Everything a robot's tool pushes or twists must pass through this part, which has to strain enough for glued gauges to read the load in six directions. It sees up to 12 N m, as much as a wrist joint can give. On the arm's side it meets a Ø63 housing with a Ø49 bore, six M3 threads on a 55 mm circle from 30°, and a 3 mm pin at 180° on that circle. On the tool's side, 7.3 mm from the housing's face, lies a Ø63 flange with a Ø6 centre bore. It brings three M4 screws on a 16 mm circle at 60°, 180° and 300°, and has holes for two 3 mm pins at 120° and 240°. The flange must touch nothing but the measuring part, and a soft seal fills the gap round it. 4,000 a year.

Gauges need strain in a few known places, so the body is a wheel: a stiff rim on the housing, a Ø23 hub for the tool, and three spokes between them that do all the bending. With three, 120° apart, a tilt in any direction bends at least two of them.

Each spoke is 4 mm wide, 5 high and 9.5 long, with flat top and flanks for gauges. At 12 N m I estimate 170 MPa at the roots, still to be tested. That is about a third of what 7075-T6 bears before it yields, so the spokes spring back. R1.6 corners ease the roots at the flanks only. A tilt strains the spokes most at top and underside. Sharp corners underneath, where the groove's walls meet the spokes, would more than double the stress there, to over 340 MPa, and a crack could start and in time drop the tool. So the groove has a 1 mm radius along both walls where they meet the spokes. By the handbook's factor for a stepped bar, this still raises my estimate by about half: 170 × 1.5 = 255 MPa, half of what the alloy bears before it yields. Whether the corners stand that over years of full tilts is still to be tested.

The hub stands 0.7 mm proud of the rim, so the flange rests on the hub alone. The body is turned from bar; a groove below the spokes and three windows between them are milled. The windows go 0.5 mm below the spokes' underside, so that of the thin lip which the groove's radius would leave in them only a 0.13 mm step stays. A Ø48.96 pilot centres it in the housing, and a Ø5.96 spigot centres the flange. The rim's screw heads are sunk 3.2 mm, out of the flange's way.

The part in OpenSCAD (millimetres):

```openscad
// Sensor body. A wheel whose three spokes bend under the tool's load: 170 MPa at their roots under a tilting moment of 12 N m.
// Z points to the arm: the housing's face lies at z = 17, the hub's at z = 9.7, and z = 0 is the flange's far face.

$fn = 96;
FINE = 144;  // facets of the large radii
EPS = 0.01;

CLEARANCE_HOLE = 3.4;  // M3
POINT = 0.3;  // length of a drill's point, in diameters
PLAY = 0.02;  // on the radius of pilots and bonded seats
PIN_PRESS = 0.02;  // a pressed pin's hole is reamed so much under
LEAD_IN = 0.4;
KEY_D = 3;
KEY_LENGTH = 6;
TOOL_D = 63;
TOOL_FLANGE_T = 9.7;
SENSOR_GAP = 0.7;
SENSOR_TOP = 17;
SENSOR_PILOT = 1.5;
SENSOR_HUB = 11.5;
SENSOR_RIM = 21;
SENSOR_SPIGOT = 6;
SPOKE_W = 4;
SPOKE_H = 5;
SPOKE_ROOT = 1.6;
GROOVE_ROOT = 1;  // radius along the groove's walls, where they meet the spokes' underside
SENSOR_CIRCLE = 55;
HUB_CIRCLE = 16;
HUB_SCREW = 4;
TOOL_ROOM = 49;

function polar(r, angle) = [r * cos(angle), r * sin(angle)];
function circle_of(r, count, first = 0) = [for (k = [0 : count - 1]) polar(r, first + 360 * k / count)];

SENSOR_HOLES = circle_of(SENSOR_CIRCLE / 2, 6, 30);
SENSOR_DOWEL = [-SENSOR_CIRCLE / 2, 0];
HUB_HOLES = circle_of(HUB_CIRCLE / 2, 3, 60);
HUB_DOWELS = [for (k = [1, 2]) circle_of(HUB_CIRCLE / 2, 3)[k]];  // they carry the flange's torque, and let it go on one way only
DOWEL_HOLE = KEY_LENGTH / 2 + 0.5;
SENSOR_Z = TOOL_FLANGE_T + SENSOR_GAP;
SPOKE_TOP = SENSOR_TOP + SENSOR_PILOT;

// The three windows between three spokes, one spoke along X.
module windows(inner, outer, spoke, root) {
    offset(r = root) offset(delta = -root)
        difference() {
            circle(outer, $fn = FINE);
            circle(inner, $fn = FINE);
            for (a = [0, 120, 240])
                rotate(a) translate([0, -spoke / 2]) square([2 * outer, spoke]);
        }
}

// Blind, reamed for a pressed pin, from z = 0 down.
module dowel_hole() {
    r = (KEY_D - PIN_PRESS) / 2;
    drill = KEY_D / 2 - 0.1;
    rotate_extrude()
        polygon([[0, EPS], [r, EPS], [r, -DOWEL_HOLE], [drill, -DOWEL_HOLE],
                 [drill, -DOWEL_HOLE - 1], [0, -DOWEL_HOLE - 1 - 2 * POINT * drill]]);
}

module through_hole(r) {
    cylinder(r = r, h = SPOKE_TOP + EPS);
}

module sensor_outline() {
    r = TOOL_D / 2;
    pilot = TOOL_ROOM / 2 - PLAY;
    spigot = SENSOR_SPIGOT / 2 - PLAY;
    polygon([
        [0, TOOL_FLANGE_T - 2], [spigot - LEAD_IN, TOOL_FLANGE_T - 2],
        [spigot, TOOL_FLANGE_T - 2 + LEAD_IN], [spigot, TOOL_FLANGE_T],
        [SENSOR_HUB, TOOL_FLANGE_T], [SENSOR_HUB, SENSOR_Z],
        [r, SENSOR_Z], [r, SENSOR_TOP],
        [pilot, SENSOR_TOP], [pilot, SPOKE_TOP - LEAD_IN],
        [pilot - LEAD_IN, SPOKE_TOP], [0, SPOKE_TOP]
    ]);
}

// Half section of the groove under the spokes.
module groove() {
    hull() {
        translate([SENSOR_HUB, SENSOR_Z - EPS]) square([SENSOR_RIM - SENSOR_HUB, 1]);
        for (x = [SENSOR_HUB + GROOVE_ROOT, SENSOR_RIM - GROOVE_ROOT])
            translate([x, SPOKE_TOP - SPOKE_H - GROOVE_ROOT]) circle(GROOVE_ROOT, $fn = 48);
    }
}

difference() {
    rotate_extrude($fn = FINE)
        difference() {
            sensor_outline();
            groove();
        }
    // deeper than the spokes, or the groove's radius would leave a feather edge
    translate([0, 0, SPOKE_TOP - SPOKE_H - GROOVE_ROOT / 2])
        linear_extrude(SPOKE_H + GROOVE_ROOT / 2 + EPS)
            windows(SENSOR_HUB, SENSOR_RIM, SPOKE_W, SPOKE_ROOT);
    for (p = SENSOR_HOLES)
        translate(p) {
            through_hole(CLEARANCE_HOLE / 2);
            translate([0, 0, SENSOR_Z - EPS]) cylinder(r = 3, h = 3.2 + EPS);
        }
    for (p = HUB_HOLES)
        translate(p) through_hole(HUB_SCREW / 2);
    for (p = HUB_DOWELS)
        translate([p[0], p[1], TOOL_FLANGE_T]) rotate([180, 0, 0]) dowel_hole();
    translate(SENSOR_DOWEL) through_hole((KEY_D + PIN_PRESS) / 2);
}
```
